Six cables run down through an opening in an underwater vehicle's wing. If one snags, the pull must stop at a clamp here and not reach the potted seal at the other end. This part is the clamp's rear jaw; a matching front jaw meets it on the plane through the cables' axes.

- Cables from the centreline: 7 mm thick at 4 and 16.3 each side, 6 mm thick at 24.5 each side. Rubber jackets.
- An upright plate stands 16 behind the cable plane and takes the load, up to 130 N from one cable.
- Two nuts in that plate stand up to 0.7 proud, 22 each side, just above the wing.
- Four M3 screws come through the plate, 10.2 and 30.5 each side and 4 above the wing, and pull the front jaw in.
- The opening in the wing is 60 wide. Side plates leave 76 overall.
- Made 200 times a year.

Grip comes from squeezing the rubber. I set each groove's centre 0.3 outside the joint plane, so that when the two jaws meet, every jacket is 0.6 thinner than it was. The screws can't crush it further.

That grip alone misses the 130 N. At 0.6 in 7, rubber with a modulus of about 5 MPa presses with 0.43 MPa on 7 by 8 mm, which is 24 N from each jaw; with friction of 0.5 on both, a cable slips at about 24 N. The groove hems the rubber in and stiffens it, but even four times as much would fall short. So each cable gets a stop: two 3.6 mm cable ties drawn tight round the jacket, right on top of the jaws, so that a pull from below lands on the acrylic. With 25 N left in its strap, a tie presses on the jacket with 2π × 25 = 157 N in all, and at the same friction it holds 78.5 N; two hold 157 N. The heads face front or rear, since the two middle cables are only 1 mm apart. Two straps, each 1.1 thick, pass between them once each has sunk 0.6 into its jacket, which takes about 10 N in the strap. The 25 N is my estimate: pull one cable fitted like this with 130 N before the jaw is made.

The outline holds all the grooves, so a laser cuts it from 8 mm acrylic. The jaw is 16 deep and fills the space back to the upright plate, which then backs it over nearly its full width. At 72 wide it rests on the wing by 6 mm at each end of the opening.

Four 3.6 mm holes are drilled through from edge to edge, at half the thickness. The inner ones pass between two cables with about 0.8 mm of acrylic on each side. Two recesses in the back, 9 wide and 1.5 deep, clear the nuts; without them the jaw would rock on those.

The model, in CadQuery:

```python
"""Clamp block. It bears on the upright plate behind it, clear of that plate's nuts, and passes a snag on a cable to the frame before it reaches the potting."""

import cadquery as cq

SIDES = (-1, 1)  # port, starboard
SHEET, THICK_SHEET = 5, 8
M3_HOLE = 3.6
MOTOR_CABLE = 7
POWER_CABLE = 6
TETHER = 4
THREE_CORES = (3, 2)
TWO_CORES = (2, 1.2)
ENTRY = {"tether": (0, TETHER, TWO_CORES), "drive": (45, MOTOR_CABLE, THREE_CORES), "battery": (98, POWER_CABLE, THREE_CORES), "lift": (151.5, MOTOR_CABLE, THREE_CORES)}
WING_TOP = 176
CROSS_X = (130.5, 188.5)
CROSS_FOOT_SCREWS = 44
BOX_L = 22
BOX_WALL = 2.5
BOX_BACK = 7.5
BOX_X = CROSS_X[0] - SHEET / 2 - BOX_BACK + BOX_WALL - BOX_L / 2  # the plane through the cables' axes
CLAMP_Y, CLAMP_SCREW_Y = {"drive": 4, "lift": 16.3, "battery": 24.5}, (10.2, 30.5)
CLAMP_W = 72
CLAMP_SQUEEZE = 0.6  # it holds about 24 N; two cable ties round each jacket, on top of the jaws, stop a harder pull
CLAMP_RELIEF = (3, 9, 1)
CLAMP_BACK, CLAMP_Z = CROSS_X[0] - SHEET / 2 - BOX_X, WING_TOP + THICK_SHEET / 2
CLAMP_SCREWS = [(s * y, CLAMP_Z) for y in CLAMP_SCREW_Y for s in SIDES]


def clamp_jaw(depth, screw_hole):
    """The six black cables stand on x = 0, where this jaw meets the other; the grooves are shallow, and squeeze each jacket as the screws draw the jaws shut."""
    jaw = (
        cq.Workplane("XY")
        .box(depth, CLAMP_W, THICK_SHEET, centered=(False, True, False))
        .edges("|Z")
        .fillet(3)
    )
    for name, y in CLAMP_Y.items():
        grooves = (
            cq.Workplane("XY")
            .pushPoints([(-CLAMP_SQUEEZE / 2, s * y) for s in SIDES])
            .circle(ENTRY[name][1] / 2)
            .extrude(THICK_SHEET)
        )
        jaw = jaw.cut(grooves)
    screws = (
        cq.Workplane("YZ")
        .pushPoints([(y, THICK_SHEET / 2) for y, _ in CLAMP_SCREWS])
        .circle(screw_hole / 2)
        .extrude(depth)
    )
    return jaw.cut(screws)


relief_x, relief_y, relief_r = CLAMP_RELIEF
reliefs = (
    cq.Workplane("XY")
    .pushPoints([(CLAMP_BACK, s * CROSS_FOOT_SCREWS / 2) for s in SIDES])
    .rect(relief_x, relief_y)
    .extrude(THICK_SHEET)
    .edges("|Z")
    .fillet(relief_r)
)

result = clamp_jaw(CLAMP_BACK, M3_HOLE).cut(reliefs)
```
